This plate closes the top of a drone's hub; 300 a year. From the hub's centre, with the nose toward -y, six arm blocks stand every 60 degrees from +x. Each takes M4 screws at radii 110, 138 and 166, 12 mm either side of the arm's axis, and one on the axis at 110. At peak thrust each block pushes 4.8 kN inward in the plate's plane. A key must reach the blocks' M5 pinch screws (8.5 mm heads) at radii 114, 138 and 162, 27.5 mm anticlockwise of the axis, and leg screws on 22 mm squares centred at (±125, ±80). Cover brackets take M3 screws at (±34.8, ±192.3). An antenna mast takes an M4 at (-146, 60) and a 2 mm dowel 5.5 mm nearer the nose, which sets its compass heading. Electronics within 86 mm of the centre need hand access, and the motor plugs among them slide 8 mm outward to come free. Fingers must also reach a receiver and a CAN hub near the nose and a power module near the tail, all 110 to 168 mm from the centre. Cover walls stand 200 mm out toward each arm and 220 at nose and tail.

The load lies in the plane, so a flat sheet does the job. I take 2.5 mm 7075-T6: six M4 screws share 4.8 kN, and 800 N on 4 x 2.5 mm is 80 MPa in bearing, well below yield.

Laser cutting suits 300 a year and makes the many holes at no tooling cost. Only the mast's dowel hole is drilled in a jig, because its fit sets the compass heading. With 0.05 mm of play there and 0.25 mm round the M4, 5.5 mm away, the mast can still stand 3 degrees askew, so the heading is trimmed in the flight controller once the mast is tight.

The outline follows the six arms, with a tongue at nose and tail for the bracket screws. A twelve-sided opening, 194 mm across flats with rounded corners, gives hand access to the electronics and leaves a ring about 79 mm wide over the arm blocks. Holes of 9 mm let a key, and the 8.5 mm heads, pass to the screws below. Two 50 mm holes lie fore and aft, over the receiver, CAN hub and power module, and let fingers in. The plate is anodised against spray.

The part in CadQuery (millimetres):

```python
"""Upper plate."""

import math
import cadquery as cq

ARM_ANGLES = range(0, 360, 60)
CLEAR = {3: 3.4, 4: 4.5, 5: 5.5, 6: 6.6}
SIDES = (1, -1)
PLATE_T = 2.5
PLATE_ARM_R, PLATE_SIDE_R, PLATE_TONGUE_R = 176, 174, 191
ACCESS_R = 97
BLOCK_SCREW_R, BLOCK_SCREW_Y, BLOCK_PINCH_R, BLOCK_PINCH_Y, ACCESS_HOLE = (110, 138, 166), 12, (114, 138, 162), 27.5, 9
BRACKET_Y = 66
BRACKET_SCREW_R = 184
MAST_AT = (-146, 60)
MAST_DOWEL = (2, 6)
MAST_DOWEL_Y = -5.5
LEG_X = 125
LEG_Y = 80
LEG_SCREW = 11


def polar(r, angle):
    return r * math.cos(math.radians(angle)), r * math.sin(math.radians(angle))


def ring_of(r, count, start=0):
    return [polar(r, start + 360 * k / count) for k in range(count)]


def turned(point, angle):
    """The point, turned about the origin."""
    x, y = point
    c, s = polar(1, angle)
    return x * c - y * s, x * s + y * c


def plate_outline():
    """Twelve sides, and a tongue at nose and tail for the cover brackets."""
    arms = cq.Workplane("XY").polygon(6, 2 * PLATE_ARM_R, circumscribed=True).extrude(PLATE_T)
    sides = (
        cq.Workplane("XY")
        .transformed(rotate=(0, 0, 30))
        .polygon(6, 2 * PLATE_SIDE_R, circumscribed=True)
        .extrude(PLATE_T)
    )
    half = [turned(p, 60) for p in ((PLATE_ARM_R - 20, 25), (PLATE_TONGUE_R, 54), (PLATE_TONGUE_R, 76))]
    tongue = (
        cq.Workplane("XY")
        .polyline(half + [(-x, y) for x, y in half[::-1]])
        .close()
        .extrude(PLATE_T)
    )
    return (
        arms.intersect(sides)
        .union(tongue)
        .union(tongue.rotate((0, 0, 0), (0, 0, 1), 180))
        .edges("|Z")
        .fillet(3)
    )


BLOCK_FIXINGS = [(r, s * BLOCK_SCREW_Y) for r in BLOCK_SCREW_R for s in SIDES]
BLOCK_SCREWS = [turned(at, a) for a in ARM_ANGLES for at in BLOCK_FIXINGS]
BLOCK_PINCHES = [turned((r, BLOCK_PINCH_Y), a) for a in ARM_ANGLES for r in BLOCK_PINCH_R]
BRACKET_SCREWS = [
    turned((BRACKET_SCREW_R, s * BRACKET_Y), ARM_ANGLES[k]) for k, s in ((1, 1), (2, -1), (4, 1), (5, -1))
]
LEG_SCREW_PLACES = [(a * LEG_SCREW, b * LEG_SCREW) for a in SIDES for b in SIDES]
LEG_SCREWS = [(i * LEG_X + x, j * LEG_Y + y) for i in SIDES for j in SIDES for x, y in LEG_SCREW_PLACES]
LOCATING_SCREWS = ring_of(BLOCK_SCREW_R[0], 6)
MAST_DOWEL_AT = (MAST_AT[0], MAST_AT[1] + MAST_DOWEL_Y)

opening = (
    cq.Workplane("XY")
    .polygon(12, 2 * ACCESS_R, circumscribed=True)
    .extrude(PLATE_T)
    .edges("|Z")
    .fillet(10)
)

result = (
    plate_outline()
    .cut(opening)
    .faces(">Z")
    .workplane(origin=(0, 0, PLATE_T))
    .pushPoints(BLOCK_SCREWS + LOCATING_SCREWS + [MAST_AT])
    .hole(CLEAR[4])
    .pushPoints(BRACKET_SCREWS)
    .hole(CLEAR[3])
    .pushPoints(BLOCK_PINCHES + LEG_SCREWS)
    .hole(ACCESS_HOLE)  # a key reaches the screws below
    .pushPoints(ring_of(140, 2, 90))
    .hole(50)
    .pushPoints([MAST_DOWEL_AT])
    .hole(MAST_DOWEL[0] + 0.1)
)
```
